We need a brace between the deck and the side beams of a small transport robot's welded steel chassis. Measure from the corner where the beam's outer face meets the deck's top. The beam stands 99 mm high; deck and beam are both 3 mm S355 sheet. A weld bead of up to 4 mm leg runs along that corner. The deck ends 100 mm out.

Under the deck hangs a lug that stops the wheel suspension. It pushes up 41 mm out from the beam, and its own slot takes up the deck from 36 to 46 mm out. With the laden robot standing on its drive wheels the push stays below 450 N; allow three times that for bumps. The deck can have further slots where you want them. Two of the four on each robot stand beside a suspension spring instead, which pushes up with as much as 415 N, also 41 mm out. That makes 400 a year.

The lug's push tries to bend the deck up about the beam's foot, so I put an upright triangle directly over it, welded to both. Laser-cut 3 mm S355 matches the sheets it joins and needs no bending.

It takes the beam's full 99 mm height and reaches 90 mm out, well past the lug. At 1,350 N the moment at the beam is 1,350 × 41 = 55 N m. The 93 mm of plate that touches the beam has a modulus of 3 × 93²/6 = 4,320 mm³, so it sees 13 MPa.

The inner corner is cut off 6 x 6 mm and clears the weld bead. Both tips end 12 mm wide instead of in a point, which leaves metal to weld to. A 14 mm tenon, centred 22 mm out, sets the plate in the deck without a jig and stays clear of the lug's slot. It is 2.5 mm long, so it doesn't come through the 3 mm deck.

The model, in OpenSCAD:

```openscad
// Gusset. Braces the deck against a side beam, over a stop lug or beside a spring.

$fn = 96;

STEEL_T = 3;
DECK_Z = 128;
TENON = 2.5;
DECK_TOP = DECK_Z + STEEL_T;
BEAM_TOP = 230;
GUSSET_REACH = 90;
GUSSET_TIP = 12;
GUSSET_TENON = [22, 14];
reach = GUSSET_REACH;
height = BEAM_TOP - DECK_TOP;

clear = 2 * STEEL_T;

module plate() {
    linear_extrude(height = STEEL_T)
        union() {
            polygon([
                [clear, 0], [reach, 0], [reach, GUSSET_TIP],
                [GUSSET_TIP, height], [0, height], [0, clear]
            ]);
            translate([GUSSET_TENON[0], 0])
                square([GUSSET_TENON[1], 2 * TENON], center = true);
        }
}

plate();
```
